This piece holds a gearmotor true to a strain wave gear in a steering unit. Datum: the motor side of the gear's fixed ring; positive toward the output.

The ring is 85 mm across, 7 thick, with twelve M3 screws on a 75 mm circle and a 3 mm dowel midway between two of them. They come through a bracket that seats at -3 in a 92 mm recess, with a 52 mm hole behind. The gear housing starts at +3.

The motor's face is at -17: an 18 mm pilot 2 mm long, and four M3 threads on a 26 mm circle, at 45° to the dowel. Its coupling is 16 mm across from -12 to -1, and 36 from there to 0. The gear's flexible cup, 63 mm across, ends at +0.2 and must not rub. The axes of the motor's and the ring's seats must agree within 0.015 mm. Motor torque: 1.4 N m. Steering torque, from the ring through this piece to the bracket: up to 135 N m. Eight a year.

Concentricity decides this piece. The gear ring's seat and the motor's pilot bore are both H7 and are turned in one chucking, so no second clamping adds error. The motor's torque is tiny, but the flange also passes the ring's 135 N m to the bracket, by friction. Twelve M3 screws of class 8.8, at about 2.2 kN each and a friction of 0.15, hold 12 × 2200 × 0.15 × 0.0375 = 149 N m. They press the flange with only some 12 MPa, so 6061 is enough.

It is a flange with a hollow boss. The flange is 91 mm across and 3 mm thick, clamped between bracket and gear ring, with a 2.5 mm rim that centres the ring and stops 0.5 mm short of the gear housing. Twelve 3.4 mm holes and one for the dowel pass through it.

The boss is 51 mm across to pass the bracket's 52 mm hole. Its floor, from -17 to -12, is 5 mm thick and carries the motor. Inside, a 40 mm bore leaves room for the motor's screw heads. Just under the gear, a relief 65 mm across and 1 mm deep keeps the flexible cup from rubbing and clears the coupling's 36 mm end.

CAD program (CadQuery, mm):

```python
"""Steering adapter."""

import math
import cadquery as cq

CLEAR = {3: 3.4}
LEAD_IN = 0.5
GAP = 0.1


def ring(count, circle, first=0.0):
    """Points evenly spaced on a circle of that diameter."""
    return [(circle / 2 * math.cos(a), circle / 2 * math.sin(a)) for a in (math.radians(first + 360 * k / count) for k in range(count))]


MOTOR_PILOT = 18
MOTOR_HOLES = ring(4, 26, 45)
ADAPTER_BOSS, ADAPTER_WALL, ADAPTER_ROOM, ADAPTER_RELIEF = 51, 5, 40, 1

spline_d, circle = 85, 75
room = 65
motor_face = -17
adapter_d, adapter_t, rim = 91, 3, 2.5
holes = ring(12, circle, 15)
CLOCK_D = 3
STACK_DOWEL = ring(1, circle)

# The half section, as (radius, z), with its chamfers
profile = [
    (ADAPTER_BOSS / 2 - 1, motor_face),
    (ADAPTER_BOSS / 2, motor_face + 1),
    (ADAPTER_BOSS / 2, -adapter_t),
    (adapter_d / 2 - LEAD_IN, -adapter_t),
    (adapter_d / 2, -adapter_t + LEAD_IN),
    (adapter_d / 2, rim - LEAD_IN),
    (adapter_d / 2 - LEAD_IN, rim),
    (spline_d / 2 + LEAD_IN, rim),
    (spline_d / 2, rim - LEAD_IN),
    (spline_d / 2, 0),
    (room / 2, 0),
    (room / 2, -ADAPTER_RELIEF),
    (ADAPTER_ROOM / 2 + LEAD_IN, -ADAPTER_RELIEF),
    (ADAPTER_ROOM / 2, -ADAPTER_RELIEF - LEAD_IN),
    (ADAPTER_ROOM / 2, motor_face + ADAPTER_WALL),
    (MOTOR_PILOT / 2, motor_face + ADAPTER_WALL),
    (MOTOR_PILOT / 2, motor_face + LEAD_IN),
    (MOTOR_PILOT / 2 + LEAD_IN, motor_face),
]

body = cq.Workplane("XZ").polyline(profile).close().revolve(360, (0, 0), (0, 1))

screw_holes = cq.Workplane("XY").pushPoints(holes).circle(CLEAR[3] / 2).extrude(-adapter_t)
motor_holes = cq.Workplane("XY", origin=(0, 0, motor_face)).pushPoints(MOTOR_HOLES).circle(CLEAR[3] / 2).extrude(ADAPTER_WALL)
dowel_hole = cq.Workplane("XY").pushPoints(STACK_DOWEL).circle((CLOCK_D + GAP) / 2).extrude(-adapter_t)

result = body.cut(screw_holes).cut(motor_holes).cut(dowel_hole)
```
